- Upper half of a hand-opened spring clamp that presses a glass funnel onto its seat.
- Datum: hinge pin axis. The pin is 6.5 mm, with its clips 58 mm apart.
- Funnel: axis 45 mm in front of the pin. The flange's flat back is 9.6 mm above the pin, at 22.5 to 27.5 mm radius, and takes 64 N. Above it stands a 42 mm neck with a 1.5 mm fillet.
- Between this part's hinge points sits the other jaw, 51 mm wide.
- A spring foot presses up with 280 N, 10 to 17 mm behind the pin and 18 mm to one side, on a flat 11.1 mm above it.
- Hand: up to 70 N. The other finger presses 49 mm behind and 78 mm below the pin; the grip should span 70 mm or less. The spring's moment reaches 3,770 N mm, to be overcome with 60 N.
- Steam at 121 °C, detergent. 6,000 a year.

At this volume press tools pay, so the jaw is one piece of 2.5 mm aluminium 5052-H32, blanked, formed and anodised. The alloy bends well and keeps the clamp light.

The fork's arms start 24 mm from the funnel's axis, 1.5 mm clear of the neck's fillet. A bead 1.5 mm high crosses each arm in line with that axis, so the force does not tilt the funnel. The throat has a 21.5 mm radius and centres the neck within 0.5 mm. Turned-down sides stiffen the fork and become the ears, 52 mm apart inside, which leaves the other jaw 0.5 mm of play each side.

The handle slopes down 40°, which brings the grip to about 60 mm. Flat and 26 mm wide, its root would see 70 × 84 / 27 = 218 MPa, over the yield of 195. It is therefore arched across its width to a 20 mm radius, and the arch runs out into the plate. A 5 mm hole near the end hangs the clamp up.

The model, in FreeCAD:

```python
"""Upper jaw."""

import math
import FreeCAD as App
import Part
from FreeCAD import Vector

MEMBRANE_T = 0.15
FLANGE_R, NECK_R, BASE_FLANGE, FUNNEL_FLANGE = 29, 21, 7, 12
FLANGE_FILLET = 1.5
GRIP = BASE_FLANGE + MEMBRANE_T + FUNNEL_FLANGE
PIVOT_X = 45
SHEET, BEND_R, KNEE_R = 2.5, 2.5, 5
PAD, PAD_R, PAD_Y = 1.5, 10, FLANGE_R - FLANGE_FILLET  # a bead across each fork arm bears on the flange's flat, in line with the axis
JAW_GAP = GRIP + 2 * PAD
PLATE_Z = JAW_GAP / 2 + SHEET
FORK_TIP, FLARE_X, FLARE, EAR_BACK = -62, -13, 17, 19
FORK_R = NECK_R + FLANGE_FILLET + 1.5  # the beads stay clear of the neck's fillet
CRADLE_R, CRADLE_ANGLE = NECK_R + 0.5, 38  # the fork's V throat centres the funnel's neck
CROWN_R, CROWN_RISE, HANDLE_W, HANDLE_END = 20, 6.5, 26, 19
HANG_D, HANG_BACK = 5, 11
HOLE_D = 6.8
CLAMP_HALF = 28.5
UPPER = dict(half=CLAMP_HALF, knee=22, slope=-40, length=104, nose=6,
             edge=[(FORK_TIP, 1, 3), (-11, 1, 3), (-9, -10, 5), (EAR_BACK, -10, 3)])

XY = App.Placement()
XZ = App.Placement(Vector(), App.Rotation(Vector(1, 0, 0), 90))


def outline(points, plane=XY):
    """A polygon whose corners are rounded where a point has a third number."""
    corners = []
    for i, (u, v, *rounding) in enumerate(points):
        corner = Vector(u, v, 0)
        if not rounding:
            corners.append([corner])
            continue
        radius = rounding[0]
        before = (Vector(*points[i - 1][:2]) - corner).normalize()
        after = (Vector(*points[(i + 1) % len(points)][:2]) - corner).normalize()
        angle = before.getAngle(after) / 2
        reach = radius / math.tan(angle)
        middle = corner + (before + after).normalize() * (radius / math.sin(angle) - radius)
        corners.append([corner + before * reach, middle, corner + after * reach])
    edges = []
    for corner, following in zip(corners, corners[1:] + corners[:1]):
        if len(corner) == 3:
            edges.append(Part.Arc(*corner).toShape())
        edges.append(Part.LineSegment(corner[-1], following[0]).toShape())
    return Part.Face(Part.Wire(edges)).transformed(plane.toMatrix())


def both_sides(points):
    return [*points, *[(p[0], -p[1], *p[2:]) for p in reversed(points)]]


def extrude_both(face, vector):
    """The face extruded by the vector each way."""
    return face.translated(vector * -1).extrude(vector * 2)


def round_rod(radius, length, place):
    """A rod along z with a hemisphere beyond each end, then placed."""
    up = Vector(0, 0, 1)
    rod = Part.makeCylinder(radius, length).multiFuse([
        Part.makeSphere(radius, Vector(0, 0, 0), up, -90, 0, 360),
        Part.makeSphere(radius, Vector(0, 0, length), up, 0, 90, 360)])
    return rod.transformed(place.toMatrix())


def ridge_plane(jaw):
    """On the handle's crown above the knee: x along the handle, z out of it."""
    knee = App.Placement(Vector(jaw["knee"], 0, PLATE_Z), App.Rotation(Vector(0, 1, 0), -jaw["slope"]))
    return knee * App.Placement(Vector(0, 0, CROWN_RISE), App.Rotation())


def crown_form(jaw, radius):
    """The round-nosed rod whose side is a handle's crown."""
    start = App.Placement(Vector(jaw["nose"], 0, -CROWN_R), App.Rotation(Vector(0, 1, 0), 90))
    return round_rod(radius, jaw["length"] + 50 - jaw["nose"], ridge_plane(jaw) * start)


def jaw_form(jaw, inset):
    """The solid under a jaw's outer face (inset 0) or under its inner face (inset SHEET), before it is trimmed."""
    slope, reach, floor = math.radians(jaw["slope"]), jaw["length"] + 10, -110
    front, back = FORK_TIP - 5, jaw["knee"] + reach * math.cos(slope)
    top, half = PLATE_Z - inset, jaw["half"] - inset
    flare, shift = math.tan(math.radians(FLARE)), inset * math.tan(math.radians(FLARE / 2))
    knee, waist = jaw["knee"] + inset * math.tan(slope / 2), FLARE_X - shift
    knee_r = KNEE_R + SHEET - inset
    side = [(front, floor), (back, floor), (back, top + (back - knee) * math.tan(slope)), (knee, top, knee_r), (front, top)]
    plan = [(front, half + (waist - front) * flare), (waist, half, 10 + inset), (back, half)]

    # Plate, bent at the knee, with its flared sides turned down
    plate = extrude_both(outline(side, XZ), Vector(0, 60, 0))
    plate = plate.common(extrude_both(outline(both_sides(plan)), Vector(0, 0, 200)))
    rim = [e for e in plate.Edges if abs(e.CenterOfMass.y) > half - 1 and e.BoundBox.ZMin > floor + 1]
    plate = plate.makeFillet(BEND_R + SHEET - inset, rim)

    # The handle's crown, which runs out into the plate
    crown = crown_form(jaw, CROWN_R - inset)
    form = plate.fuse(crown).cut(Part.makeBox(100, 200, 300, Vector(back - 2, -100, -200)))
    foot = []
    for e in form.Edges:
        middle = Part.Vertex(e.valueAt((e.FirstParameter + e.LastParameter) / 2))
        if plate.distToShape(middle)[0] < 0.01 and crown.distToShape(middle)[0] < 0.01:
            foot.append(e)
    form = form.makeFillet(BEND_R + inset, foot)

    # The bead across the fork
    bead = App.Placement(Vector(-PIVOT_X, -PAD_Y, GRIP / 2 + PAD_R), App.Rotation(Vector(1, 0, 0), -90))
    form = form.cut(round_rod(PAD_R - SHEET + inset, 2 * PAD_Y, bead))
    brim = [e for e in form.Edges if abs(e.CenterOfMass.z - top) < 0.01
            and e.BoundBox.XMin > -PIVOT_X - PAD_R and e.BoundBox.XMax < -PIVOT_X + PAD_R]
    return form.makeFillet(1 + SHEET - inset, brim)


jaw = UPPER

outer, inner, ridge = jaw_form(jaw, 0), jaw_form(jaw, SHEET), ridge_plane(jaw)
shoulder, cradle = jaw["half"] - BEND_R - SHEET - 0.5, math.radians(CRADLE_ANGLE)
apex = CRADLE_R / math.sin(cradle) - PIVOT_X
half = [(apex - FORK_R / math.tan(cradle), FORK_R, 10), (FORK_TIP, FORK_R, 3), (FORK_TIP, 60), (EAR_BACK, 60), (EAR_BACK, shoulder, 4),
        (EAR_BACK + 12, HANDLE_W / 2, 8), (150, HANDLE_W / 2)]
plan = [(apex, 0, CRADLE_R), *both_sides(half)]
side = [(FORK_TIP, PLATE_Z), *jaw["edge"], (EAR_BACK, PLATE_Z - 2 * SHEET), (EAR_BACK + 1, -120), (FORK_TIP - 1, -120)]
part = outer.cut(inner)

# Fork, shoulders and handle; then skirts and ears
part = part.common(extrude_both(outline(plan), Vector(0, 0, 200)))
part = part.cut(extrude_both(outline(side, XZ), Vector(0, 60, 0)))

# The handle's round end
end_x = jaw["length"] - HANDLE_END
ellipse = Part.Ellipse(Vector(end_x, 0, 0), HANDLE_END, HANDLE_W / 2 + 0.5)
end = Part.makePlane(40, 40, Vector(end_x, -20, 0)).cut(Part.Face(Part.Wire(ellipse.toShape()))).Faces[0]
part = part.cut(extrude_both(end.transformed(ridge.toMatrix()), Vector(0, 0, 30)))

# Hanging hole and pin holes
hang = Part.makeCylinder(HANG_D / 2, 4 * SHEET, Vector(jaw["length"] - HANG_BACK, 0, -2 * SHEET))
part = part.cut(hang.transformed(ridge.toMatrix()))
part = part.cut(Part.makeCylinder(HOLE_D / 2, 4 * CLAMP_HALF, Vector(0, -2 * CLAMP_HALF, 0), Vector(0, 1, 0)))

result = part.removeSplitter()
Part.show(result)
```
